Each shoulder strap of our suit ends in a tab that holds a buckle or a lock. The tab's stitches lie open and will chafe on jackets and cartons. Design a cover for them; one pattern has to serve all four ends.

Measure from the bar that the tab is folded round. The strap is 50 mm wide and its end is 8 mm from the bar. On it lies the tab, 25 mm wide and in the middle: two plies of 1 mm webbing, about 2.1 mm in all. They are stitched together and to the strap from roughly 13 to 54 mm. The tab takes the whole pull, up to 358 N, so nothing is left for the cover to carry. It must not catch on anything, nor hinder the bar. 80 a year.

This piece only has to take rubbing, so thin polyester tape will do: 0.5 mm thick, and 38 mm wide off the roll. I lay it across the strap, so that its woven edges face the bar and the shoulder, and only the two short ends are cut.

It covers the strap from 14 to 52 mm from the bar, which is nearly all of the stitching, and stays clear of the bar's fold.

Across the strap it is as wide as the strap itself, 50 mm. It lies flat for 7.5 mm at each edge, which is where its cut ends are sewn to the strap. Then it climbs over 4 mm to the top of the tab. That short slope gives a sleeve or a carton's edge a ramp in place of the tab's step.

Tape that is sewn only at those two edges misses one need: its woven edges lie loose over the tab for 35 mm, and a zip's pull or a carton's flap that slides along the strap can hook under them. So I have it sewn down with one seam all the way round, 3 mm in from the tape's edges. Along the woven edges this seam lies 17 and 49 mm from the bar, where the tab is stitched anyway, and so leaves the bar's fold free. It doesn't stop at the tab's sides: under each slope the tape stands off the strap for 5 mm, and the stitches close that gap to a hook too. The model shows no stitches; a note in the program gives the seam.

CAD program (CadQuery, mm):

```python
"""Strap cover. Tape across a shoulder strap's end, over its tab's stitches; the tab's lower ply lies at z = 0."""

import math
import cadquery as cq

WEB = 1
TAPE = 0.5
MEDIUM = 25
WIDE = 38
SHOULDER_W = 50
PLY = WEB + 0.1                              # from one layer of webbing to the next
COVER_L = WIDE
COVER_FROM = 14

# Sewn down with one seam all the way round, 3 in from the tape's edges, through tab and strap. Its stitches are not drawn
half = [(SHOULDER_W / 2, (TAPE - WEB) / 2), (MEDIUM / 2 + 5, (TAPE - WEB) / 2), (MEDIUM / 2 + 1, PLY + (WEB + TAPE) / 2)]

(end_x, end_z), (foot_x, foot_z), (top_x, top_z) = half
angle = math.atan2(top_z - foot_z, foot_x - top_x)
setback = (math.hypot(foot_x - top_x, top_z - foot_z) - 1.1 * TAPE) / 2
radius = setback / math.tan(angle / 2)


def outline(offset):
    """The tape's section at an offset from its middle, from +x to -x: its ends, and the points of each soft fold between them."""
    turns = [f * angle for f in (0, 0.25, 0.5, 0.75, 1)]
    inner, outer = radius - offset, radius + offset
    foot = [(foot_x + setback - inner * math.sin(t), foot_z + radius - inner * math.cos(t)) for t in turns]
    top = [(top_x - setback + outer * math.sin(t), top_z - radius + outer * math.cos(t)) for t in turns[::-1]]
    runs = [[(end_x, end_z + offset)], foot, top]
    return runs + [[(-x, z) for x, z in run[::-1]] for run in runs[::-1]]


upper = outline(TAPE / 2)
lower = [run[::-1] for run in outline(-TAPE / 2)[::-1]]

profile = cq.Workplane("XZ", origin=(0, -COVER_FROM, 0)).moveTo(*upper[0][0])
for run in upper[1:] + lower:
    profile = profile.lineTo(*run[0])
    if len(run) > 1:
        profile = profile.spline(run[1:], includeCurrent=True)

result = profile.close().extrude(COVER_L)
```
